Please design the driven wheel under the turret of a small robot arm. It turns the turret and also passes its weight to the bearing; 300 a year.

Take the upper face of the 51105 thrust bearing as zero. The bearing's top washer, bore 25 and 3.2 mm thick, lies just below and must be centred by your part. The turret's flat floor, 6 mm thick, sits at +9.5 mm. Four countersunk M3 x 12 thread-forming screws come down through it on a 14 mm radius, at 45° and every 90° from there. Angles run counter-clockwise seen from above, and the arm points to 180°. An M6 bolt passes through the middle; it turns with the turret in two ball bearings below and keeps it on its axis.

A 6 mm GT2 belt of 200 mm, centred at +3.7 mm, comes from a 20-tooth pulley 38.3 mm away; the ratio is 4.5. Torque peaks at 1.3 N m, with 100 N pressing down. Two screws of the fixed motor lie below, 27.6 mm from the axis, and a 2 mm key has to reach them from above, through a 3 mm slot in the turret's floor at 170°.

A ratio of 4.5 from 20 teeth means 90 teeth, 56.8 mm across. The motor screws at 27.6 mm are then hidden under the rim, so a 3 mm slot at 170°, in line with the floor's, takes the place of one tooth; turned over each screw in turn, it lets the key through.

The teeth run the full 9.5 mm height, which also fills the space between bearing and turret. A spigot of 24.6 mm, 3.2 mm long, centres the washer.

It is PLA, printed with the axis upright so that every layer repeats the tooth form. The spigot points up, and the large flat face lies on the bed.

The screws enter by 6 mm and cut their own thread in 2.5 mm holes, 8 mm deep. At 1.3 N m each carries 1.3/(4 × 0.014) = 23 N sideways. The 6.3 mm bore slips over the bolt with 0.15 mm of play all round. The thrust bearing can't hold the wheel sideways, so the bolt takes the belt's pull through this bore, and the wheel can sit off centre by that play.

The part in FreeCAD (millimetres):

```python
"""Base pulley."""

import FreeCAD as App
import Part
from FreeCAD import Vector
from math import cos, pi, radians, sin, sqrt

lead_in = 0.4
m6_clear = 6.3
m3_pilot, m3_pilot_l = 2.5, 8  # for screws that form their own thread
slip = 0.4
thrust_bore = 25
race_t = 3.2
belt_pitch = 2
belt_line = 0.254
groove_d = 1.2
groove_depth = 0.76
big_teeth = 90
big_r = big_teeth * belt_pitch / 2 / pi - belt_line
key_slot_w = 3
key_slot_r = 26.5
base_key_slot = 170
base_pulley_t = 9.5
base_screw_r = 14
Z = Vector(0, 0, 1)


def polar(r, angle):
    return r * cos(radians(angle)), r * sin(radians(angle))


def bore(d, z0, z1, low=lead_in, high=lead_in):
    """The room of a bore along z, with a lead-in at each end."""
    r = d / 2
    return Part.makeCylinder(r, z1 - z0, Vector(0, 0, z0)).multiFuse([
        Part.makeCone(r + low, r, low, Vector(0, 0, z0)),
        Part.makeCone(r, r + high, high, Vector(0, 0, z1 - high)),
    ]).removeSplitter()


def key_slot(angle, length):
    """The room of a slot through the rim of a large pulley, along z."""
    h = key_slot_w / 2
    a, b = Vector(key_slot_r, h, 0), Vector(key_slot_r, -h, 0)
    c, d = Vector(big_r + h, -h, 0), Vector(big_r + h, h, 0)
    wire = Part.Wire([
        Part.Arc(a, Vector(key_slot_r - h, 0, 0), b).toShape(),
        Part.LineSegment(b, c).toShape(),
        Part.LineSegment(c, d).toShape(),
        Part.LineSegment(d, a).toShape(),
    ])
    room = Part.Face(wire).extrude(Vector(0, 0, length))
    return room.rotated(Vector(0, 0, 0), Z, angle)


def toothed(r, teeth):
    """A face of a GT2 pulley."""
    h = groove_d / 2
    bottom = r - groove_depth
    rim = sqrt(r**2 - h**2)
    pitch = 360 / teeth
    edges = []
    for k in range(teeth):
        turn = App.Rotation(Z, k * pitch)
        following = App.Rotation(Z, (k + 1) % teeth * pitch)
        a = turn.multVec(Vector(rim, -h, 0))
        b = turn.multVec(Vector(bottom + h, -h, 0))
        c = turn.multVec(Vector(bottom, 0, 0))
        d = turn.multVec(Vector(bottom + h, h, 0))
        e = turn.multVec(Vector(rim, h, 0))
        crest = Vector(*polar(r, (k + 0.5) * pitch), 0)
        edges += [
            Part.LineSegment(a, b).toShape(),
            Part.Arc(b, c, d).toShape(),
            Part.LineSegment(d, e).toShape(),
            Part.Arc(e, crest, following.multVec(Vector(rim, -h, 0))).toShape(),
        ]
    return Part.Face(Part.Wire(edges))


base_screws = [polar(base_screw_r, 45 + 90 * k) for k in range(4)]

pulley = toothed(big_r, big_teeth).extrude(Vector(0, 0, base_pulley_t))
pulley = pulley.cut(key_slot(base_key_slot, base_pulley_t))

# spigot in the 51105 shaft washer
spigot = Part.makeCylinder((thrust_bore - slip) / 2, race_t, Vector(0, 0, -race_t))
spigot = spigot.makeChamfer(0.6, [e for e in spigot.Edges if abs(e.CenterOfMass.z + race_t) < 1e-4])
pulley = pulley.fuse(spigot).removeSplitter()

pulley = pulley.cut(bore(m6_clear, -race_t, base_pulley_t))
for x, y in base_screws:
    pulley = pulley.cut(Part.makeCylinder(m3_pilot / 2, m3_pilot_l, Vector(x, y, base_pulley_t - m3_pilot_l)))

result = pulley
Part.show(result)
```
